Each corner of our toy quadcopter needs a piece that joins motor, arm, guard and foot: 400,000 a year. Datum: motor axis at arm height, +X outboard, mm.

- Motor: 7.0 × 16, top face at z = 2, shaft upward, thrust 0.2 N, can up to 85 °C; it needs air. Two 0.6 leads leave its lower end and must not be tugged at the motor.
- Arm: 2.0 square carbon rod ending at x = -4.5. A clip on the rod needs a stop at x = -13.75.
- Guard: 1.3 rod passing along Y at x = 36, free to slide. Walls should meet this piece before the rod. Stay within x = 39.5, since the toy may be 207 across.
- Foot: a soft plug for a 7.45 mouth at z = -17.5, with hooks 2.4 wide at ±Y, from z = -16.4 to -15.2.
- Propeller: its boss starts at z = 6.

Loads: 5 N up on the foot, 5 N sideways at the guard.

Joints cost weight, so all four jobs go into one moulding. Nylon 6 stands the motor's heat. The mould parts along the arm, with side cores for motor and arm.

The motor goes in from below and its thrust presses it against the roof. The bore widens from 7.1 to 7.45 mm for the core. Three ribs grip the can by 0.2 mm over 8 mm, and the wall gives between them.

The arm's socket has six V ribs, also 0.2 mm tight, that crush on the rod; being square, it cannot twist.

The guard's carrier tapers from 3 to 2 mm square. At 5 N its root carries 5 × 31.6 / 4.4 = 36 MPa. It ends in a T with a 1.5 mm eye and a rounded bumper that reaches 3.3 mm beyond the rod's centreline.

Two windows, 3 × 9.5 mm, cool the motor and take the foot's hooks. An open eye on the web below the sleeve takes any pull on the leads.

The model, in FreeCAD:

```python
"""Motor pod."""

import math

import FreeCAD as App
import Part
from FreeCAD import Vector

HOOP_R = 100
HOOP_D = 1.3
ARM = 2
ARM_TO = 59.5
ARM_GRIP, ARM_RIBS, CRUSH_R, LEAD_IN = 0.2, 1.2, 0.3, 1
WALL = 0.8
PLAY = 0.2
SOCKET = ARM + PLAY + 2 * WALL
MOTOR_D = 7
MOTOR_R, MOTOR_TOP = 64, 2
POD_D, POD_TOP, POD_BOTTOM, SHAFT_HOLE = 8.8, MOTOR_TOP + WALL, -17.5, 2.6
POD_BORE, POD_MOUTH, MOTOR_GRIP, GRIP_L = 7.1, 7.45, 0.2, 8  # half of the grip is left when the nylon is warm and damp
WINDOW_W, WINDOW_H, WINDOW_SILL, SLIT = 3, 9.5, 1, 1
SLEEVE_FROM, KEEL_TO, KEEL_DEEP = 50.25, 84, 2.2
CARRIER_ROOT = 3  # thicker than the arm, so that moulded nylon bears a knock on the hoop
EYE_AT, EYE_D, WEB = (-7, -13), 1.6, 1.4
TEE_D, TEE_L, BUMPER_D, BUMPER_OUT = 3.4, 7, 3.2, 3.3

ORIGIN = Vector(0, 0, 0)
X, Y, Z = Vector(1, 0, 0), Vector(0, 1, 0), Vector(0, 0, 1)


def polygon(points):
    """Flat face with these corners."""
    return Part.Face(Part.makePolygon(points + points[:1]))


def rounded_outline(points, radii):
    """Closed wire with these corners, each rounded to its own radius."""
    corners = []
    for i, (point, radius) in enumerate(zip(points, radii)):
        back = (points[i - 1] - point).normalize()
        ahead = (points[(i + 1) % len(points)] - point).normalize()
        half = back.getAngle(ahead) / 2
        reach = radius / math.tan(half)
        middle = point + (back + ahead).normalize() * (radius / math.sin(half) - radius)
        corners.append((point + back * reach, middle, point + ahead * reach))
    edges = []
    for i, (start, middle, end) in enumerate(corners):
        if radii[i] > 0:
            edges.append(Part.Arc(start, middle, end).toShape())
        edges.append(Part.LineSegment(end, corners[(i + 1) % len(corners)][0]).toShape())
    return Part.Wire(edges)


def square(x, side, radius=0):
    """Outline of a square across X."""
    h = side / 2
    points = [Vector(x, -h, -h), Vector(x, h, -h), Vector(x, h, h), Vector(x, -h, h)]
    return rounded_outline(points, [radius] * 4)


def plate(points, thickness):
    """Plate with these (x, z) corners, centred on the XZ plane."""
    return polygon([Vector(x, -thickness / 2, z) for x, z in points]).extrude(Y * thickness)


def edges_in(shape, low, high):
    """Edges whose centres lie in the box."""
    box = App.BoundBox(*low, *high)
    return [edge for edge in shape.Edges if box.isInside(edge.CenterOfMass)]


def flared_square(x, side, length, angle):
    """Square prism along X that widens by the angle on each side."""
    end = side + 2 * length * math.tan(math.radians(angle))
    return Part.makeLoft([square(x, side), square(x + length, end)], True, True)


def arm_bore(depth):
    """Socket for an arm, from its floor along X. Six V ribs, whose crests crush before the wall yields, grip the rod and keep it from rolling"""
    crests = ARM - ARM_GRIP + 2 * CRUSH_R
    rib = polygon(
        [Vector(0, CRUSH_R, 0), Vector(0, 0, CRUSH_R), Vector(0, -CRUSH_R, 0), Vector(0, 0, -CRUSH_R)]
    ).extrude(X * depth)
    ribs = [rib.translated(Vector(0, y * ARM_RIBS / 2, z * crests / 2)) for y in (-1, 1) for z in (-1, 1)]
    side_ribs = [rib.translated(Vector(0, y * crests / 2, 0)) for y in (-1, 1)]
    bore = flared_square(0, ARM + PLAY / 2, depth, 0.55).cut(ribs + side_ribs)
    return bore.fuse(flared_square(depth - LEAD_IN, ARM - PLAY, LEAD_IN, 20))


def pod_bore():
    """The motor goes in from below, so that its thrust bears on the pod's roof. Three ribs grip it, and the wall bends between them"""
    r, hole = POD_BORE / 2, SHAFT_HOLE / 2
    profile = [(0, POD_TOP), (0, POD_BOTTOM), (POD_MOUTH / 2, POD_BOTTOM), (r, MOTOR_TOP), (hole, MOTOR_TOP), (hole, POD_TOP)]
    bore = polygon([Vector(x, 0, z) for x, z in profile]).revolve(ORIGIN, Z, 360)
    crest = (MOTOR_D - MOTOR_GRIP) / 2
    profile = [(crest, MOTOR_TOP), (crest, MOTOR_TOP - GRIP_L), (POD_MOUTH / 2, MOTOR_TOP - GRIP_L - LEAD_IN), (POD_MOUTH / 2, MOTOR_TOP)]
    rib = polygon([Vector(-CRUSH_R, y, z) for y, z in profile]).extrude(X * 2 * CRUSH_R)
    for angle in (0, 120, 240):
        bore = bore.cut(rib.rotated(ORIGIN, Z, angle))
    return bore


def pod_socket():
    return arm_bore(ARM_TO - SLEEVE_FROM).rotated(ORIGIN, Z, 180).translated(Vector(ARM_TO - MOTOR_R, 0, 0))


def tee():
    barrel = rounded_outline(
        [
            Vector(0, -TEE_L / 2, 0),
            Vector(TEE_D / 2 - 0.2, -TEE_L / 2, 0),
            Vector(TEE_D / 2 + 0.1, 0, 0),
            Vector(TEE_D / 2 - 0.2, TEE_L / 2, 0),
            Vector(0, TEE_L / 2, 0),
        ],
        [0, 0.4, 0.4, 0.4, 0],
    )
    bumper = rounded_outline(
        [Vector(0, 0, 0), Vector(BUMPER_OUT, 0, 0), Vector(BUMPER_OUT, BUMPER_D / 2, 0), Vector(0, BUMPER_D / 2, 0)],
        [0, 0, 1.3, 0],
    )
    head = Part.Face(barrel).revolve(ORIGIN, Y, 360)
    return head.fuse(Part.Face(bumper).revolve(ORIGIN, X, 360))


def hoop_eye(length):
    """Hole along Y for the hoop, with a lead-in at each end."""
    r = (HOOP_D + PLAY) / 2
    straight = length / 2 - LEAD_IN
    profile = [(0, -length / 2), (r + 0.25, -length / 2), (r, -straight), (r, straight), (r + 0.25, length / 2), (0, length / 2)]
    return polygon([Vector(x, y, 0) for x, y in profile]).revolve(ORIGIN, Y, 360)


tip = HOOP_R - MOTOR_R
pod = Part.makeCylinder(POD_D / 2, POD_TOP - POD_BOTTOM, Vector(0, 0, POD_BOTTOM))
pod = pod.makeFillet(0.4, [edge for edge in pod.Edges if edge.CenterOfMass.z > 0])

# Sleeve for the arm, and the hoop carrier
sleeve = Part.makeBox(
    MOTOR_R - SLEEVE_FROM, SOCKET, SOCKET, Vector(SLEEVE_FROM - MOTOR_R, -SOCKET / 2, -SOCKET / 2)
)
sleeve = sleeve.makeFillet(0.6, [edge for edge in sleeve.Edges if edge.BoundBox.XLength > 1])
pod = pod.fuse(sleeve)
pod = pod.makeFillet(0.4, edges_in(pod, (-POD_D / 2 - 0.1, -2, -2), (-POD_D / 2 + 1, 2, 2)))
root = square(POD_BORE / 2, CARRIER_ROOT, 0.25)
end = square(tip, ARM, 0.25)
carrier = Part.makeLoft([root, end], True, True)
pod = pod.fuse(carrier)
pod = pod.makeFillet(0.6, edges_in(pod, (POD_BORE / 2, -1.6, -1.6), (POD_D / 2 + 0.1, 1.6, 1.6)))

# Keel under the carrier, and a web with an open eye that takes the pull off the motor's leads
keel_end = KEEL_TO - MOTOR_R
keel = plate(
    [(0, 0), (0, -4 * KEEL_DEEP), (POD_D, -KEEL_DEEP - 0.4), (keel_end, -KEEL_DEEP), (keel_end + 1, 0)], WEB
)
eye = Vector(EYE_AT[0], 0, EYE_AT[1])
eye_slit = Part.makeBox(2 * EYE_D, 2 * WEB, SLIT, Vector(0, -WEB, -SLIT / 2))
web = (
    plate([(0, 0), (EYE_AT[0] - 1, 0), EYE_AT, (-MOTOR_D / 2, POD_BOTTOM + 1)], WEB)
    .fuse(Part.makeCylinder(EYE_D / 2 + 1.3, WEB, eye - Y * (WEB / 2), Y))
    .cut(Part.makeCylinder(EYE_D / 2, 2 * WEB, eye - Y * WEB, Y))
    .cut(eye_slit.rotated(ORIGIN, Vector(0, -1, 0), 235).translated(eye))
    .removeSplitter()
)
pod = (
    pod.fuse(keel)
    .fuse(web)
    .fuse(tee().translated(Vector(tip, 0, 0)))
    .cut(hoop_eye(TEE_L).translated(Vector(tip, 0, 0)))
    .cut(pod_bore())
    .cut(pod_socket())
)

# Windows that cool the motor and take the foot's barbs; the leads slip in through a slit in one sill
windows = Part.makeBox(
    WINDOW_W, 2 * POD_D, WINDOW_H, Vector(-WINDOW_W / 2, -POD_D, POD_BOTTOM + WINDOW_SILL)
)
windows = windows.makeFillet(0.3, [edge for edge in windows.Edges if edge.BoundBox.YLength > 1])
slit = Part.makeBox(SLIT, POD_D, 2 * WINDOW_SILL, Vector(-SLIT / 2, -POD_D, POD_BOTTOM))
pod = pod.cut(windows).cut(slit)

result = pod.removeSplitter()
Part.show(result)
```
